Above the fuses and relays in a robot's body, many leads cross from one side to the other and need something to be tied to. Two pillars, 200 mm apart across the body, offer an M5 stud each at their upper ends. Cable ties must be able to sit on all four sides of the support, at places that will change as the wiring changes. The side panels are 284 mm apart, and the support has to leave room for leads at both of its ends. Someone working inside may pull on it with 250 N. The place is dry, and ten are needed a year.

A drilled strip would fix the tie places for good. A length of 20 × 20 slotted profile in 6063-T6 has a 6.2 mm slot on every side, so ties push in wherever a lead happens to cross and can be moved later.

I saw it to 220 mm. That leaves 10 mm beyond each pillar, enough metal round the slot nuts that hold it from below, and 30 mm free to each side panel once the end caps are on.

A pull of 250 N in the middle of the 200 mm span makes 12.5 N m, about 18 MPa in this section. Nothing screws into the ends, so they aren't tapped. Sawing is the only operation.

CAD program (build123d, mm):

```python
"""Lacing bar."""

from build123d import *

BAR, SLOT, LIP, SLOT_DEEP, SLOT_WIDE, SLOT_FLOOR, CORE = 20, 6.2, 1.6, 6.25, 11, 5.3, 4.2
BAR_EDGE, BAR_TAP = 1.5, 16
BAR_HOLLOW = [(sx * x, sy * y) for sx, sy in ((1, 1), (-1, 1), (-1, -1), (1, -1)) for x, y in [(8.2, 2.7), (6.2, 2.7), (3.2, 5.7)][::sx * sy]]  # between the cores of a 20 x 40
LACING_L = 220
UP = (Align.CENTER, Align.CENTER, Align.MIN)
CUT = Mode.SUBTRACT


def holes(d, places):
    """Round holes in the sketch that is open."""
    with Locations(*places):
        Circle(d / 2, mode=CUT)


def bore(d, places, z0, z1):
    """Holes along z in the piece that is open."""
    with Locations(*[(x, y, z0) for x, y in places]):
        Cylinder(d / 2, z1 - z0, align=UP, mode=CUT)


def profile_points(cells=1):
    """Outline of a 20 x 20 or 20 x 40 profile, anticlockwise; three numbers are a corner and its radius."""
    half, knee = BAR / 2, SLOT_DEEP - (SLOT_WIDE - SLOT_FLOOR) / 2
    right = [(SLOT / 2, 0), (SLOT / 2, LIP), (SLOT_WIDE / 2, LIP), (SLOT_WIDE / 2, knee), (SLOT_FLOOR / 2, SLOT_DEEP)]
    slot = [(-u, deep) for u, deep in right] + right[::-1]
    points = []
    for (cx, cy), (ux, uy), count in (((-half, -half * cells), (1, 0), 1), ((half, -half * cells), (0, 1), cells), ((half, half * cells), (-1, 0), 1), ((-half, half * cells), (0, -1), cells)):
        points.append((cx, cy, BAR_EDGE))
        points += [(cx + ux * (half + k * BAR + u) - uy * deep, cy + uy * (half + k * BAR + u) + ux * deep) for k in range(count) for u, deep in slot]
    return points


def cores(cells=1):
    return [(0, BAR * (k - (cells - 1) / 2)) for k in range(cells)]


length = LACING_L
tapped = False
cells = 1

points = profile_points(cells)
with BuildPart() as bar:
    with BuildSketch() as section:
        Polygon(*[p[:2] for p in points], align=None)
        fillet([v for v in section.vertices() if (round(v.X, 3), round(v.Y, 3), BAR_EDGE) in points], BAR_EDGE)
        holes(CORE, cores(cells))
        if cells > 1:
            Polygon(*BAR_HOLLOW, align=None, mode=CUT)
    extrude(amount=length / 2, both=True)
    if tapped:
        bore(5, cores(cells), -length / 2, BAR_TAP - length / 2)
        bore(5, cores(cells), length / 2 - BAR_TAP, length / 2)

result = bar.part
```
